A rover's camera mast needs a foot on the lid of its electronics box. Datum: the mast's axis on the lid's top; x across, y to the rear, z up.

- Mast: tube 25 × 1.5, with a 3.4 mm cross hole along x, 10 mm above its lower end.
- Lid: M4 threads at x = ±21, y = 0. A grommet on the axis has a flange 21 mm across and 2 mm high; leads run through it up the tube.
- Deck rail: its rear face is at y = −45. An M4 screw comes through it at x = 0, z = 22.5 and reaches 8 mm past that face.

Allow 10 N in any direction at the cameras, 233 mm above the lid, for bumps. Water will run down inside the tube and must not collect over the grommet. Outdoor use, with dust and dew. We build two a year.

10 N at 233 mm is 2.3 N m. Two lid screws on one line resist that sideways but hardly at all fore and aft. So the foot also reaches forward to the rail: a 12 mm boss on a 5 mm web, with a threaded insert for the rail's screw. That screw then sees about 2.3 N m / 22.5 mm = 100 N.

Socket, flange and arm in one piece suit printing in PA12, and two a year rule out a mould.

The socket is 25.6 mm in bore, 30 mm deep, with a 2.7 mm wall and a chamfered mouth. An 8 mm cross boss at z = 14 guides an M3 bolt through foot and tube, so the mast can't turn or lift.

The tube stands on a 4 mm floor with a 22 mm hole that clears the grommet's flange. Four grooves under the floor, 4 × 2.5 mm, let water out over the lid.

CAD program (CadQuery, mm):

```python
"""Mast foot."""

import cadquery as cq

BOX_FRONT = 47
BOX_TOP = 183
RAIL = 15
RAIL_Z = 205.5
FRONT_RAIL_Y = BOX_FRONT + RAIL / 2
MAST_D = 25
MAST_WALL = 1.5
MAST_Y = 107
MAST_BOLT = 10
FOOT_T, FOOT_H, FOOT_SCREW_X, FOOT_PAD, FOOT_DRAIN = 4, 34, 21, 16.5, (4, 2.5)  # what runs down the mast leaves over the lid
M3_CLEAR = 3.4
M4_CLEAR = 4.5
M4_INSERT = (5, 8)
PRINT_PLAY = 0.3  # a side, where a printed piece slips over or into another

rail, rail_z = FRONT_RAIL_Y + RAIL / 2 - MAST_Y, RAIL_Z - BOX_TOP
bolt_z = FOOT_T + MAST_BOLT

foot = (
    cq.Workplane("XY")
    .slot2D(2 * FOOT_SCREW_X + 14, 14)
    .extrude(FOOT_T)
    .union(cq.Workplane("XY").circle(MAST_D / 2 + 6).extrude(FOOT_T))
    .union(cq.Workplane("XY").circle(MAST_D / 2 + 3).extrude(FOOT_H))
    .union(cq.Workplane("YZ", origin=(0, 0, bolt_z)).circle(4).extrude(FOOT_PAD, both=True))
    .union(cq.Workplane("XY", origin=(0, rail / 2, 0)).rect(5, -rail).extrude(rail_z))
    .union(cq.Workplane("XZ", origin=(0, 0, rail_z)).circle(6).extrude(-rail))
    .cut(cq.Workplane("XY", origin=(0, 0, FOOT_T)).circle(MAST_D / 2 + PRINT_PLAY).extrude(FOOT_H))
)
foot = foot.faces(">Z").edges(cq.selectors.RadiusNthSelector(0)).chamfer(0.8)

drains = (
    cq.Workplane("XY")
    .polarArray(MAST_D / 2, 45, 360, 4)
    .box(MAST_D, *FOOT_DRAIN, centered=(True, True, False))
)
foot = (
    foot
    .cut(cq.Workplane("XY").circle(MAST_D / 2 - MAST_WALL).extrude(FOOT_H))  # clears the lid's grommet
    .cut(drains)
    .cut(
        cq.Workplane("XY")
        .pushPoints([(FOOT_SCREW_X, 0), (-FOOT_SCREW_X, 0)])
        .circle(M4_CLEAR / 2)
        .extrude(FOOT_T)
    )
    .cut(cq.Workplane("YZ", origin=(0, 0, bolt_z)).circle(M3_CLEAR / 2).extrude(MAST_D, both=True))
    .cut(cq.Workplane("XZ", origin=(0, rail, rail_z)).circle(M4_INSERT[0] / 2).extrude(-12))
)

result = foot
```
